This piece joins a rotor blade to its hub and can be taken off in the field: inboard it fits a fork that ends at 760 mm and has a 50.1 mm slot and two 20 mm bolts at 625 and 715 mm from the mast's axis, and outboard it holds the blade's 20 mm thick web, which starts at 976 mm, by two 20 mm pins at 1,040 and 1,200 mm, square to the bolts. It must stay clear of the slot's floor at 558 mm and of a rib at 1,380 mm, pass a 96.3 mm hole in the root rib at 930 mm, and lie within a blade 116 mm thick there and 84 mm thick at 1,350 mm. At 570 rpm the blade pulls with 180 kN, bending comes on top with every turn, and 72 are needed a year.

The spar changes from a flat joint to a round root to a slot, all on one axis, so I turn it from 7075-T6 bar between chuck and centre and then mill both ends. It is 790 mm long.

The inboard end is a 50 mm tongue up to 775 mm. Next to a bolt hole it has about 3,560 mm². With the spar's own pull of some 31 kN added, that is about 59 MPa. Where the tongue meets the round bar at 775 mm, bending at every turn would start a crack in a sharp inner corner. So the corner on each side has a 10 mm fillet; it begins at 765 mm, 5 mm clear of the fork.

Outboard the bar tapers from 96 to 60 mm with the thinning blade. A 20.3 mm slot takes the web, with 0.15 mm a side for adhesive. At the first pin some 2,900 mm² carry the full 180 kN and some 10 kN from the spar's own outer end, or about 65 MPa. The two pins have four shear faces: 180,000 / 1,257 = 143 MPa.

These stresses are low on purpose, because bending at every turn will decide the life. That still has to be tested.

CAD program (CadQuery, mm):

```python
"""Blade spar."""

import cadquery as cq

BOND = 0.15
PIVOT_BORE = 20.2
BLADE_BOLTS_R, TONGUE = (625, 715), 50
BLADE_SPAR = [(0, 570), (96, 570), (96, 960), (60, 1300), (60, 1360), (0, 1360)]
SPAR_SHOULDER_R, SHOULDER_FILLET = 775, 10  # the fillet eases the bending at the tongue's root, and ends short of the fork
WEB_T, WEB_ROOT, WEB_DOWELS_R, WEB_DOWEL = 20, 976, (1040, 1200), 20  # the web and its pins carry the blade's pull of 180 kN into the spar

# A turned profile as (diameter, z), with its square outer corners broken.
spar = (
    cq.Workplane("XZ")
    .polyline([(d / 2, z) for d, z in BLADE_SPAR])
    .close()
    .revolve(360, (0, 0, 0), (0, 1, 0))
    .faces("<Z or >Z")
    .edges()
    .chamfer(0.8)
)

shoulder = (
    cq.Workplane("XY")
    .box(140, 70 - TONGUE / 2, SPAR_SHOULDER_R, centered=(True, False, False))
    .edges("|X")
    .fillet(SHOULDER_FILLET)
    .translate((0, TONGUE / 2, 0))
)

slot_bottom, slot_top = WEB_ROOT - 10, BLADE_SPAR[-1][1] + 25
slot = (
    cq.Workplane("XY")
    .box(WEB_T + 2 * BOND, 140, slot_top - slot_bottom, centered=(True, True, False))
    .edges("|Y")
    .fillet(9)
    .translate((0, 0, slot_bottom))
)

spar_holes = (
    cq.Workplane("XZ")
    .pushPoints([(0, r) for r in BLADE_BOLTS_R])
    .circle(PIVOT_BORE / 2)
    .extrude(TONGUE / 2, both=True)
)
spar_pins = (
    cq.Workplane("YZ")
    .pushPoints([(0, r) for r in WEB_DOWELS_R])
    .circle(WEB_DOWEL / 2)
    .extrude(BLADE_SPAR[1][0] / 2, both=True)
)

result = (
    spar.cut(shoulder)
    .cut(shoulder.mirror("XZ"))
    .cut(slot)
    .cut(spar_holes)
    .cut(spar_pins)
)
```
